- Long side wall, on the left looking forward, of a toy tank's box turret, which covers the motor.
- Datum: middle of the wall's foot on the deck; x aft, z up.
- The turret's four walls are joined first, then lowered together over the motor, whose drive rod already sticks out sideways.
- Rod: 2 mm, at x = -19, z = 13.7, turning at 90 rpm. A 9 mm drop of glue round it ends 0.4 mm beyond the wall's inner face.
- Deck slot: 10.25 x 3.25 mm at x = 0, 3 mm deep.
- End walls: 3 mm thick, between x = ±40 and ±43, each with an edge notch 10.75 mm high, centred at z = 16.
- Roof: 3 mm thick, top at z = 32, with a 10 mm tab resting on this wall at x = 0.
- Outer face coloured, without painting.
- 3,000 a year, for indoor use.

Since the wall comes down over a rod that is already there, a closed hole is impossible. I cut a window that is open at the foot, 13 mm wide and 25.5 mm high, from x = -27 to -14. The rod's glue drop turns about 1.6 mm clear of its nearest edge. Above the window 6.5 mm of board remains, and ahead of it a leg 13 mm wide.

The wall is 80 mm long between the end walls. A 10.5 mm finger at each end fills their notches and brings the length to 86 mm. The 10 mm tenon at the foot has 0.5 mm chamfers, because all four walls have to find their slots at once. At the top, a notch 10.25 mm wide and 3 mm deep lets the roof's tab lie flush.

It is laser-cut from 3 mm MDF with foil on the outer face. With the window off centre and colour on one face, this panel fits one side of the turret only.

The part in FreeCAD (millimetres):

```python
"""Left turret side, flat on z = 0 with the foil face up; its y is the brief's z."""

import FreeCAD as App
import Part
from FreeCAD import Vector

BOARD = 3  # MDF, sold with an orange foil on one face
PLAY = 0.25  # of a tab in its slot, filled by glue
TENON_CHAMFER = 0.5
TAB = 10  # tabs of the roof and of the turret's walls
TURRET_L = 86
TURRET_H = 32
FINGER = 10.5
WINDOW_W = 13
WINDOW_H = 25.5
WINDOW_BACK = 22.5  # from the turret's front to the window's middle


def wall_outline(length):
    """A turret wall standing on y = 0, notched for the roof."""
    notch = TAB + PLAY
    right = [
        (TAB / 2 - TENON_CHAMFER, -BOARD),  # tenon into the deck
        (TAB / 2, -BOARD + TENON_CHAMFER),
        (TAB / 2, 0),
        (length / 2, 0),
        (length / 2, TURRET_H),
        (notch / 2, TURRET_H),
        (notch / 2, TURRET_H - BOARD),
    ]
    left = [(-x, y) for x, y in reversed(right)]
    points = [Vector(x, y, 0) for x, y in right + left]
    return Part.Face(Part.makePolygon(points + points[:1]))


side = wall_outline(TURRET_L - 2 * BOARD).extrude(Vector(0, 0, BOARD))
fingers = Part.makeBox(TURRET_L, FINGER, BOARD, Vector(-TURRET_L / 2, (TURRET_H - FINGER) / 2, 0))
side = side.fuse(fingers)

# open below, to pass over the drive shaft
window = Part.makeBox(
    WINDOW_W, WINDOW_H, BOARD, Vector(WINDOW_BACK - TURRET_L / 2 - WINDOW_W / 2, 0, 0)
)
side = side.cut(window)

result = side.removeSplitter()
Part.show(result)
```
